Six steel saddles in each robot arm hold down soft, greased cable bundles, and each needs a lining glued under its crown that grips them without crushing; that is 3,600 linings a year. A saddle is 12 mm wide along the cables and leaves a space 21 mm across and 9 mm high over its seat, with 1.5 mm radii in the upper corners. In four of them an 8 mm and a 7 mm bundle lie side by side, and in the other two one such bundle lies beside two thin leads whose tops stand 7 mm above the seat.

The cables stand 7 or 8 mm high in a space of 9 mm, so a bare saddle would not touch them. A 2.5 mm lining lowers the roof to 6.5 mm. The 8 mm bundle is then squeezed by 1.5 mm and everything 7 mm high by 0.5 mm, shared between rubber and cable. One thickness therefore serves all six saddles.

Nitrile withstands the grease on the bundles and gives enough to even out the two heights. The piece is a plain rectangle cut from sheet, with no right or wrong way round when it is glued in.

It is 12 mm long, the same as the saddle, so the cables meet rubber over the full width of the steel. Across the saddle it measures 18 mm: the 21 mm space less the two corner radii, which lets it lie flat against the crown.

CAD program (OpenSCAD, mm):

```openscad
// Saddle pad.

$fn = 96;

SADDLE_WIDTH = 12;
SADDLE_PAD = [18, 2.5];  // length, height

translate([-SADDLE_PAD[0] / 2, -SADDLE_WIDTH / 2, 0])
    cube([SADDLE_PAD[0], SADDLE_WIDTH, SADDLE_PAD[1]]);
```
